This is the upper edge of a hinged guard door with a 3 mm acrylic pane. The door is 657 mm wide.

- Distances run from the hinge edge, and down from the door's top edge.
- At each end it joins an upright edge bar at 90°. The uprights are 28 mm wide and 10 mm thick. A 7 x 7 mm channel, 1.5 mm in from their outer edge, takes corner keys 6.8 mm square with 45 mm legs.
- The pane's edge lies 18.5 mm below the top.
- On the inner face sits the bracket of a door stay, with M5 threads at 135.5 and 155.5 mm, 13 mm down. The stay stops the door when it is flung open.
- A striker post with an M5 thread stands on the inner face at 600 mm, 13 mm down. A magnet pulls it with 30 N.
- 24 a year.

To match the uprights, the rail is cut from the same anodised 6063 bar, 28 x 10 mm, 657 mm long and mitred at 45° at both ends. The corner keys slide into its outer channel, and the pane is glued into a 3.2 mm groove on the inner side.

The bar is hollow with 1.5 mm walls, so a screw through it could crush it. The three 5.5 mm holes lie 13 mm from the edge, in the second chamber between two webs, 10 and 16.5 mm in. The webs stand less than a millimetre from each hole and prop the faces while the screw is tightened. The screws also miss the corner keys' channel.

All three holes go right through. The stay's bracket and the striker have threads of their own, so their screws come from the outside, and the thin walls need no thread.

The part in FreeCAD (millimetres):

```python
"""Right top rail."""

import FreeCAD as App
import Part
from FreeCAD import Vector

CLEAR = {3: 3.4, 4: 4.5, 5: 5.5, 6: 6.6, 8: 9, 10: 11}  # ISO 273 clearance holes
P = 40
DEPTH = 1400
SIDE_L = DEPTH - 2 * P
GAP = 2
HINGE_DX = 17.5
PIN_IN = P / 2 + HINGE_DX  # from the post's far edge to the pin
HINGE_HOLE = PIN_IN + HINGE_DX - P - GAP  # from a door's edge
PANE_T = 3
BAR_W, BAR_T, BAR_WALL, BAR_WEB, BAR_GROOVE, GLUE = 28, 10, 1.5, 8.5, 10, 0.1  # outside width and thickness, wall, start of the web, depth of the groove, glue on each side
LEAF_W = (SIDE_L - 3 * GAP) / 2
STRIKER_IN = 57
STAY_PIVOT = 150
STAY_PITCH = 20


def about(size):
    return -size / 2, size / 2


def polygon(points):
    return Part.Face(Part.makePolygon(points + points[:1]))


def bar_section():
    """The edge bar of a guard door: y inward from the door's edge, z through it. Its screws pass between two webs."""
    bottom, top = about(BAR_T)
    low, high = about(PANE_T + 2 * GLUE)
    groove = BAR_W - BAR_GROOVE
    outside = polygon([Vector(0, y, z) for y, z in (
        (0, bottom), (BAR_W, bottom), (BAR_W, low), (groove, low),
        (groove, high), (BAR_W, high), (BAR_W, top), (0, top),
    )])
    low, high = about(BAR_T - 2 * BAR_WALL)
    cavities = [
        polygon([Vector(0, y1, low), Vector(0, y2, low), Vector(0, y2, high), Vector(0, y1, high)])
        for y1, y2 in ((BAR_WALL, BAR_WEB), (BAR_WEB + BAR_WALL, groove - BAR_WALL))
    ]
    return outside.cut(cavities).Faces[0]


def door_bar(length, mitres, spots=()):
    """A bar along x; a mitre of 1 makes an outside corner and -1 an inside one."""
    section = bar_section().translated(Vector(-BAR_W, 0, 0))
    bar = section.extrude(Vector(length + 2 * BAR_W, 0, 0))
    outline = polygon([
        Vector(0, 0, -BAR_T),
        Vector(length, 0, -BAR_T),
        Vector(length - mitres[1] * BAR_W, BAR_W, -BAR_T),
        Vector(mitres[0] * BAR_W, BAR_W, -BAR_T),
    ])
    bar = bar.common(outline.extrude(Vector(0, 0, 2 * BAR_T)))
    for x in spots:
        bar = bar.cut(Part.makeCylinder(CLEAR[5] / 2, 2 * BAR_T, Vector(x, HINGE_HOLE, -BAR_T)))
    return bar.removeSplitter()


STAY_U = PIN_IN - P - GAP + STAY_PIVOT  # from the door's hinge edge

result = door_bar(LEAF_W, (1, 1), [LEAF_W - STRIKER_IN, *[STAY_U + u for u in about(STAY_PITCH)]])
Part.show(result)
```
